A quadcopter's battery connector is soldered to a board at the tail. Pilots unplug it with 60 N, and this piece must keep that pull off the solder. Datum: the middle between the two rear arm heels, at their underside and tail end.

- Heels: 4 mm thick, with facing edges at ±8.8 mm.
- M3 screws come up through the heels at ±12 mm, 5.5 mm ahead of the tail end, with 5.7 mm heads.
- Connector: nylon shell 15.6 wide, 8.1 high and 16 mm long, its axis 1.7 mm up. The two right-hand corners are bevelled, 3 by 2.4 mm. It lies fore and aft, with its solder end 14.5 mm ahead of the tail end, and is solid round the pins for the first 7.5 mm from there.
- Within 16 mm of the middle, the board and lower plate begin 11 mm ahead of the tail end, save for a bay in the middle, about 17 mm wide, that takes the connector's solder end; farther out the lower plate reaches 1.5 mm closer.
- Above the heels, cage hoops stand with inner faces at ±9.5 mm.
- The battery lies 6 mm below the heels.
- The connector must be replaceable. 500 a year.

Between the connector at ±7.8 mm and the heels at ±8.8 mm there is 1 mm for play and wall. Only a strong metal works there, so the mount is milled from 7075 bar.

It is a sleeve with the connector's keyed section, 0.1 mm larger all round and chamfered at the nose end, where the connector goes in. Each flank is cut back for a heel's edge, which leaves a 0.8 mm wall beside the window. On the left this makes a groove, whose lip reaches 0.4 mm over the heel; on the right the bevel takes the lip away, and the screw alone holds that side up. The sleeve above is 18 mm wide and passes between the hoops.

Wings reach under both heels, so the existing M3 screws hold the mount. They are 2.2 mm thick, spot-faced to 2 mm so that the screw heads sit flat. The length is 10.8 mm, which just clears the board. The belly ends 3.9 mm below the heels, clear of the battery.

To hold the shell itself, an M2 thread enters through the right wing's root, square to the lower bevel. A cone-point screw there bites into the nylon and can be backed out. I estimate 120 N of hold against the 60 N; to be tested.

The model, in CadQuery:

```python
"""Connector mount. z runs toward the tail, y is up.

The origin lies 10.8 ahead of the brief's datum and 1.6 above it. HEEL_END and FOOT_Y count from the frame's centre.
"""

import cadquery as cq

M3_CLEAR = 3.2
M2 = 2
SET_SCREW_L = 3
PAD_T = 4  # firm rubber between the lower plate and the battery
PLATE_T = 2
ARM_T = 4
ARM_UNDER = PAD_T + PLATE_T
DECK = ARM_UNDER + ARM_T  # top of the arms
HEEL_END = 36.5
HEEL_GAP = 17.6  # the heels reach in past the hoops, to leave carbon round each foot screw and under its head
HOOP_T = 5
HOOP_GAP = 19
HOOP_X = (HOOP_GAP + HOOP_T) / 2
FOOT_Y = 31  # a screw comes up through each heel
XT_W = 15.6
XT_H = 8.1
XT_BEVEL = (3, 2.4)
XT_R = 1.6
CUP_D = 4.4
SOLDER_GAP = 0.1  # the mount alone places the connector; solder fills what is left between cups and board
XT_Z = DECK - SOLDER_GAP - CUP_D / 2
MOUNT_PLAY, MOUNT_WALL, MOUNT_L, MOUNT_R, MOUNT_LEAD_IN = 0.1, 1.3, 10.8, 2, 0.3
MOUNT_FRONT, MOUNT_Z = MOUNT_L - HEEL_END, XT_Z - MOUNT_PLAY  # the set screw takes up the play, upward and to the left
WING_TOP = ARM_UNDER - MOUNT_Z
WING_SPAN, WING_T, BELLY_W, WING_ROOT_W = 31.6, 2.2, 15, 21
WING_SEAT, SPOT_D = 2, 6  # spot faces for the rear foot screws
GROOVE_X, GROOVE_H = HEEL_GAP / 2 - MOUNT_PLAY, ARM_T + 0.2  # the mount slides in between the edges of the rear heels
SET_SCREW_AT = 2.4


def rounded(corners):
    """A face inside the corners (x, y, radius)."""
    points = [corner[:2] for corner in corners]
    face = cq.Sketch().polygon([*points, points[0]])
    for x, y, radius in corners:
        if radius:
            face = face.vertices(cq.selectors.NearestToPointSelector((x, y, 0))).fillet(radius).reset()
    return face


def mirrored(corners, sx, sy):
    """The corners in another quarter, still running the same way round."""
    return [(sx * x, sy * y, r) for x, y, r in corners][::sx * sy]


def xt_corners(grow):
    """The XT60's keyed section, larger all round by grow."""
    x, y, r = XT_W / 2 + grow, XT_H / 2 + grow, XT_R + grow
    bx, by = XT_BEVEL[0] + 0.65 * grow, XT_BEVEL[1] + 0.52 * grow
    return [(x, y - by, r), (x - bx, y, r), (-x, y, r), (-x, -y, r), (x - bx, -y, r), (x, by - y, r)]


def mount_window():
    return rounded([(x, y, XT_R) for x, y, _ in xt_corners(MOUNT_PLAY)])


def mount_outline():
    """A sleeve round the connector, with a wing under each rear heel."""
    shoulder, crest, corner = [(x, y, MOUNT_R) for x, y, _ in xt_corners(MOUNT_PLAY + MOUNT_WALL)[:3]]
    under, tip = WING_TOP - WING_T, WING_SPAN / 2
    wing = [(BELLY_W / 2, -crest[1], 3), (WING_ROOT_W / 2, under, 6), (tip, under, 1), (tip, WING_TOP, 0), (shoulder[0], WING_TOP, 0)]
    return rounded([*wing, shoulder, crest, corner, *mirrored(wing, -1, 1)])


def set_screw_seat():
    """In the mount: where the set screw meets the middle of the shell's lower bevel, with z along the screw, outward."""
    middle = ((XT_W - XT_BEVEL[0]) / 2 - MOUNT_PLAY, (XT_BEVEL[1] - XT_H) / 2 + MOUNT_PLAY, SET_SCREW_AT)
    return cq.Plane(origin=middle, xDir=(0, 0, 1), normal=(XT_BEVEL[1], -XT_BEVEL[0], 0))


window = cq.Workplane("XY").placeSketch(mount_window()).extrude(MOUNT_L)
mount = cq.Workplane("XY").placeSketch(mount_outline()).extrude(MOUNT_L).cut(window)
lead_in = mount.faces("<Z").val().innerWires()[0].Edges()
mount = mount.newObject(lead_in).chamfer(MOUNT_LEAD_IN)

grooves = (
    cq.Workplane("XY", origin=(0, WING_TOP + GROOVE_H / 2, 0))
    .rarray(2 * GROOVE_X + MOUNT_WALL, 1, 2, 1)
    .rect(MOUNT_WALL, GROOVE_H)
    .extrude(MOUNT_L)
)

feet = [(HOOP_X, 0), (-HOOP_X, 0)]
seat = (0, WING_TOP - WING_SEAT, FOOT_Y + MOUNT_FRONT)
spots = cq.Workplane("XZ", origin=seat).pushPoints(feet).circle(SPOT_D / 2).extrude(2 * WING_T)
foot_holes = cq.Workplane("XZ", origin=seat).pushPoints(feet).circle(M3_CLEAR / 2).extrude(WING_SEAT, both=True)

set_screw = cq.Workplane(set_screw_seat()).circle(M2 / 2).extrude(2 * SET_SCREW_L)

result = mount.cut(grooves).cut(spots).cut(foot_holes).cut(set_screw)
```
